- Outer shell of a toy robot's left arm, with shoulder, bent elbow and round hand. The arm swivels on the body by a magnet in its lid.
- Datum: shoulder axis, at the outer rim of the lid; z points away from the body.
- Lid, in ABS: flat joint at z = 2.5. Edge: arcs of 14.5 at (0, 0), 11.75 at (-37, 0) and 2 at (-17, -23), with hollows of 4.5 at (-20.5, -3) and 5 at (-35, -17). Pins 2.5 across and 3 long at (-37, 0) and (-16, -16).
- On the lid's axis: a flat collar 11.2 across at joint height round an 8 mm disc, whose top is at z = 2.9. Lands can be added on the lid.
- Inside the lid's edge: a lip 1.1 wide, 1.65 in from the edge, standing 2 above the joint. Within it the lid's floor is at z = 2.0. Gaps can be cut in the lip.
- The lid's spigot stands 1.0 proud of its rim. 1 kg from 100 mm may drive it inward.
- Room: 25 mm outward from the lid's rim.
- Supply 100,000 a year.

The blow on the spigot decides the inside. The shoulder lobe is only 14.5 mm in radius, so the lid there is too stiff to dish by the 1.0 mm that would land its rim. The load would bend the weld instead.

I stand a sleeve of 8.9 mm bore on the lid's collar, running back to the cup's floor. Six spokes, 0.9 mm thick at the tip, run from it. Five reach the wall and take the blow there; the sixth points into the elbow. Corners of 0.5 mm ease the spokes into wall and sleeve. The lid must have a land under each spoke, 1.2 mm wide and as high as the joint, and gaps of 1.9 mm in its lip for the five that reach the wall; without the gaps the cup can't close. Three ribs inside the sleeve end at z = 3.2 and hold the disc down with 0.3 mm of play.

The cup is injection moulded ABS, 21.5 mm deep to the lid's rim, with 1.5 mm walls and 1 degree of draft for a straight pull. Weld ridges follow the rim, the sleeve and each spoke, so the disc has its own closed weld. Two tubes take the lid's pins.

The part in CadQuery (millimetres):

```python
"""Left arm cup."""

import math
import cadquery as cq

WALL = 1.5
RIB = 0.9  # at the tip
WELD_RIB = 1  # at the tip of a rib or sleeve that is welded
DRAFT = 1
RIB_DRAFT = 0.5
LEAST_CORNER = 0.9
ROOT_R = 0.4  # inside corners
LEAD_IN = 0.3
RIDGE_H = 0.4
RIDGE_W = 0.6
RIDGE_SLOPE = 30
RIDGE_AT = 0.8  # from the outside to the middle of the ridge
RIDGE_TIP = RIDGE_W - 2 * RIDGE_H * math.tan(math.radians(RIDGE_SLOPE))
RELIEF = 0.2  # keeps the mouths of the pin tubes off the seam
TUBE_BORE = 2.8
MAGNET_H = 3
MAGNET_END_PLAY = 0.3
MAGNET_SKIN = 0.9  # the wall over a limb's magnet
SLEEVE_BORE = 8.9  # the tube that shuts a limb's magnet in and props its spigot
SLEEVE_RIBS = 3  # they hold the magnet down
SLEEVE_RIB_W = 1.5
PAD_H = 0.2  # the thrust ring round the lid's spigot, proud of the lid's rim
SPIGOT_H = 0.8
THICK = 21.5
SEAM = 2.5
SEAM_BEVEL = 0.15
EDGE_R = 1
RIM_W = 1.5
PANEL_DEPTH = 0.5
PANEL_SLOPE = 25
CUP_FLOOR = THICK - PANEL_DEPTH - WALL
LIMB_MAGNET_Z = MAGNET_SKIN - SPIGOT_H - PAD_H
SHOULDER = (0, 0, 14.5)
CROOK = (-20.5, -3, -4.5)
HAND = (-37, 0, 23.5 / 2)
WRIST = (-35, -17, -5)
ELBOW = (-17, -23, 2)
ARM = [SHOULDER, CROOK, HAND, WRIST, ELBOW]
ARM_PINS = [HAND[:2], (-16, -16)]
SPOKES = 6
SPOKE_START = -9  # degrees; one spoke then meets each of the lobe's two straight flanks
SPOKE_FROM = (SLEEVE_BORE + WELD_RIB) / 2
SPOKE_TO = SHOULDER[2] - WALL / 2
SPOKE_RIDGE = 7  # the length of its weld ridge
SPOKE_CORNER_R = 0.5  # up the wall and the sleeve


def lean(height, angle=DRAFT):
    """How far a drafted wall moves in over its height."""
    return height * math.tan(math.radians(angle))


def outline(circles, inset=0.0, z=0.0):
    """The arcs and tangents round the circles, drawn in by inset, at height z."""
    normals = []
    for (xa, ya, ra), (xb, yb, rb) in zip(circles, circles[1:] + circles[:1]):
        angle = math.atan2(yb - ya, xb - xa) - math.acos((ra - rb) / math.hypot(xb - xa, yb - ya))
        normals.append(cq.Vector(math.cos(angle), math.sin(angle)))
    arcs = []
    for (x, y, r), before, after in zip(circles, normals[-1:] + normals[:-1], normals):
        radius = max(r - inset, LEAST_CORNER) if r > 0 else r - inset
        centre = cq.Vector(x, y) - (before + after) * ((radius - r + inset) / (1 + before.dot(after)))
        arcs.append((centre + before * radius, centre + after * radius))
    last = arcs[-1][1]
    wire = cq.Workplane("XY", origin=(0, 0, z)).moveTo(last.x, last.y)
    for start, end in arcs:
        wire = wire.lineTo(start.x, start.y).tangentArcPoint((end.x, end.y), relative=False)
    return wire.close()


def edges_at(part, z):
    """The edges that lie level at height z."""
    return part.edges().filter(lambda edge: abs(edge.Center().z - z) < 0.01 and edge.BoundingBox().zlen < 0.01)


def tube(length):
    """A tube from its mouth at z = 0 up to its root: the socket of a pin."""
    bore, flare = TUBE_BORE / 2, lean(length, RIB_DRAFT)
    return (
        cq.Workplane("XZ")
        .polyline([(bore, LEAD_IN), (bore + LEAD_IN, 0), (bore + RIB, 0), (bore + RIB + flare, length), (bore - flare, length)])
        .close()
        .revolve(360, (0, 0, 0), (0, 1, 0))
    )


def sleeve():
    """The tube in a limb's cup that is welded to the lid round the magnet. It carries a blow on the spigot through to the cup's floor."""
    bore, flare, stop = SLEEVE_BORE / 2, lean(CUP_FLOOR - SEAM, RIB_DRAFT), LIMB_MAGNET_Z + MAGNET_H + MAGNET_END_PLAY
    middle = bore + WELD_RIB / 2
    rib_length = SLEEVE_RIB_W + WELD_RIB / 2
    ribs = (
        cq.Workplane("XY", origin=(0, 0, CUP_FLOOR))
        .polarArray(middle - rib_length / 2, 0, 360, SLEEVE_RIBS)
        .rect(rib_length, RIB + 2 * flare)
        .extrude(stop - CUP_FLOOR, taper=RIB_DRAFT)
    )
    return (
        cq.Workplane("XZ")
        .polyline([
            (bore, SEAM),
            (middle - RIDGE_W / 2, SEAM),
            (middle - RIDGE_TIP / 2, SEAM - RIDGE_H),
            (middle + RIDGE_TIP / 2, SEAM - RIDGE_H),
            (middle + RIDGE_W / 2, SEAM),
            (bore + WELD_RIB, SEAM),
            (bore + WELD_RIB + flare, CUP_FLOOR),
            (bore - flare, CUP_FLOOR),
        ])
        .close()
        .revolve(360, (0, 0, 0), (0, 1, 0))
        .union(ribs)
    )


def spokes(margin, z, size=(SPOKE_TO - SPOKE_FROM, RIB)):
    """The outlines of an arm's spokes at their tips, or of what has another size on them, grown by margin, at height z."""
    return (
        cq.Workplane("XY", origin=(0, 0, z))
        .polarArray((SPOKE_FROM + SPOKE_TO) / 2, SPOKE_START, 360, SPOKES)
        .rect(size[0] + 2 * margin, size[1] + 2 * margin)
    )


def in_spoke_corner(edge):
    """Whether the edge runs up a corner between a spoke and the wall or the sleeve."""
    centre = edge.Center()
    reach = math.hypot(centre.x, centre.y)
    turn = math.remainder(math.atan2(centre.y, centre.x) - math.radians(SPOKE_START), 2 * math.pi / SPOKES)
    return (
        edge.BoundingBox().zlen > THICK / 2
        and SPOKE_FROM < reach < SPOKE_TO
        and abs(reach * math.sin(turn)) < RIB
    )


part = (
    outline(ARM, 0, SEAM)
    .extrude(THICK - SEAM, taper=DRAFT)
    .edges(">Z")
    .fillet(EDGE_R)
    .edges("<Z")
    .chamfer(SEAM_BEVEL)
    .cut(outline(ARM, lean(THICK - SEAM) + RIM_W, THICK).extrude(-PANEL_DEPTH, taper=PANEL_SLOPE))
)
part = edges_at(part, THICK - PANEL_DEPTH).fillet(ROOT_R)

# Inside
part = part.cut(outline(ARM, WALL, SEAM).extrude(CUP_FLOOR - SEAM, taper=DRAFT))
ridge = (
    outline(ARM, RIDGE_AT - RIDGE_W / 2, SEAM)
    .extrude(-RIDGE_H, taper=RIDGE_SLOPE)
    .cut(outline(ARM, RIDGE_AT + RIDGE_TIP / 2, SEAM - RIDGE_H).extrude(RIDGE_H, taper=RIDGE_SLOPE))
)
part = part.union(ridge)
pin_socket = tube(CUP_FLOOR - SEAM - RELIEF)
for x, y in ARM_PINS:
    part = part.union(pin_socket.translate((x, y, SEAM + RELIEF)))

# The sleeve, with its ribs turned between the spokes; the spokes, as high as the seam, and a ridge on each
part = part.union(sleeve().rotate((0, 0, 0), (0, 0, 1), SPOKE_START + 180 / SPOKES))
part = part.union(spokes(lean(CUP_FLOOR - SEAM, RIB_DRAFT), CUP_FLOOR).extrude(SEAM - CUP_FLOOR, taper=RIB_DRAFT))
part = part.edges().filter(in_spoke_corner).fillet(SPOKE_CORNER_R)
part = part.union(spokes(0, SEAM, (SPOKE_RIDGE, RIDGE_W)).extrude(-RIDGE_H, taper=RIDGE_SLOPE))
part = (
    edges_at(part, CUP_FLOOR)
    .filter(lambda edge: math.hypot(edge.Center().x, edge.Center().y) > SPOKE_FROM)
    .fillet(ROOT_R)
)

result = part
```
